A tube cage protects the engine of a slope mulcher. On each flank it needs a member that meets tree trunks and posts before the cage's upright legs do.

1. It joins the front and rear legs of one flank: parallel round tubes, 30 mm in diameter, 1,032 mm between centres.
2. It is fixed permanently to both legs, square to them in height.
3. It must stand clear of the legs on the outside but stay within 140 mm of their centre line, so that it doesn't pass the tracks.
4. Design load: 500 N sideways at mid-length.
5. Nothing sharp may catch branches or hands.
6. The weather reaches it everywhere, and it is coated together with the cage.

The yearly need is 600 pieces.

A straight tube between the legs would lie level with them, and a trunk would strike both. So the rail bows outward: from each leg it leaves at 45 degrees, then runs parallel to the flank, 52 mm outside the legs' centre line. Its outer side stands 67 mm out, well inside the 140 allowed.

I use S235 tube of 30 x 2 mm. Taken as simply supported, 500 N at the middle of 1,032 mm gives 129 N m. With a section modulus of 1,155 mm³ that is 112 N/mm², under half the yield. The welded ends lower it further.

Both bends have a centre-line radius of 60 mm, twice the diameter, so one bending die serves. The ends are coped with a 30 mm hole saw to saddle the legs. The weld then runs all round, with no open tube end to catch a branch.

The model, in CadQuery:

```python
"""Side rail."""

import math

import cadquery as cq

CAGE_L = 1032
TUBE_D, TUBE_WALL, TUBE_BEND, COPE_SHORT = 30, 2, 60, 5
BOW = 52

# A coped tube is cut short of the middle of the tube that it saddles.
short = COPE_SHORT * math.sqrt(0.5)

# The legs stand at 45 degrees, so each bend turns through 45 degrees.
bend = TUBE_BEND * math.tan(math.radians(45 / 2))
bend_leg = bend * math.sqrt(0.5)

# Centre line of a rail that stands out toward +y from two legs.
centre = (
    cq.Workplane("XY")
    .moveTo(short, short)
    .lineTo(BOW - bend_leg, BOW - bend_leg)
    .tangentArcPoint((BOW + bend, BOW), relative=False)
    .lineTo(CAGE_L - BOW - bend, BOW)
    .tangentArcPoint((CAGE_L - BOW + bend_leg, BOW - bend_leg), relative=False)
    .lineTo(CAGE_L - short, short)
)

tube = (
    cq.Workplane(cq.Plane(origin=(short, short, 0), xDir=(0, 0, 1), normal=(1, 1, 0)))
    .circle(TUBE_D / 2)
    .circle(TUBE_D / 2 - TUBE_WALL)
    .sweep(centre)
)

rods = (
    cq.Workplane("XY")
    .pushPoints([(0, 0), (CAGE_L, 0)])
    .circle(TUBE_D / 2)
    .extrude(TUBE_D, both=True)
)

result = tube.cut(rods)
```
